Hot air circulates in a closed jacket round the incubator's chamber. We need the wheel that moves it: air comes in through a baffle's round eye and has to leave outward.

Take the shoulder of the motor shaft as datum. The shaft is 8 mm thick up to there. In front of it come 0.9 mm of a 6.5 mm diameter with flats 5 mm apart, then an M5 thread. The baffle stands 23 mm in front of the shoulder, with a 100 mm eye on the shaft's axis. A steel cap lies 3 mm behind the shoulder.

For service, wheel and motor come out backward together through a window 160 × 158 mm. The motor is a 30 W induction type on 50 Hz, so it stays below 3,000 rpm. Expect air of up to 220 °C, where a cut-out opens. We build 1,500 incubators a year with one wheel each.

Air at 220 °C rules out a common plastic wheel, and this one needs only four blades. I cut it from 1 mm galvanised sheet and fold each blade up with one bend.

The blades are flat and radial, from 30 to 72 mm radius and 18 mm high. Their inner parts lie behind the eye, where air enters, and they work in either direction. With the corners of their feet the wheel sweeps 152 mm, which leaves 3 mm a side in the 158 mm window. In front, 5 mm remain to the baffle.

The hub's hole is 6.7 mm with flats 5.2 mm apart, so the shaft drives it positively. The sheet is 0.1 mm thicker than the flats are long, so the nut clamps the wheel and not the shaft.

At 3,000 rpm a blade pulls with 5.9 g × 51 mm × (314/s)² = 30 N, 8.5 mm above the sheet. The 20 mm neck at its foot sees 30 × 8.5 / 3.3 mm³ = 77 MPa, which is low for steel.

The part in CadQuery (millimetres):

```python
"""Fan wheel."""

import cadquery as cq

THIN = 1

# A bracket: its section lies in y and z, its width along x.
folded = (
    cq.Workplane("YZ", origin=(30, 0, 0))
    .moveTo(-24, 0)
    .lineTo(-2 * THIN, 0)
    .tangentArcPoint((0, 2 * THIN), relative=False)
    .lineTo(0, 18)
    .lineTo(-THIN, 18)
    .lineTo(-THIN, 2 * THIN)
    .tangentArcPoint((-2 * THIN, THIN), relative=False)
    .lineTo(-24, THIN)
    .close()
    .extrude(42)
)
block = cq.Workplane("XY", origin=(0, -24, 0)).box(30, 20, THIN, centered=False)
blade = folded.union(block)

double_d = (
    cq.Workplane("XY")
    .circle(6.7 / 2)
    .extrude(THIN)
    .intersect(cq.Workplane("XY").rect(6.7, 5.2).extrude(THIN))
)

part = cq.Workplane("XY").rect(56, 56).extrude(THIN)
for i in range(4):
    part = part.union(blade.rotate((0, 0, 0), (0, 0, 1), 90 * i))

result = part.cut(double_d)
```
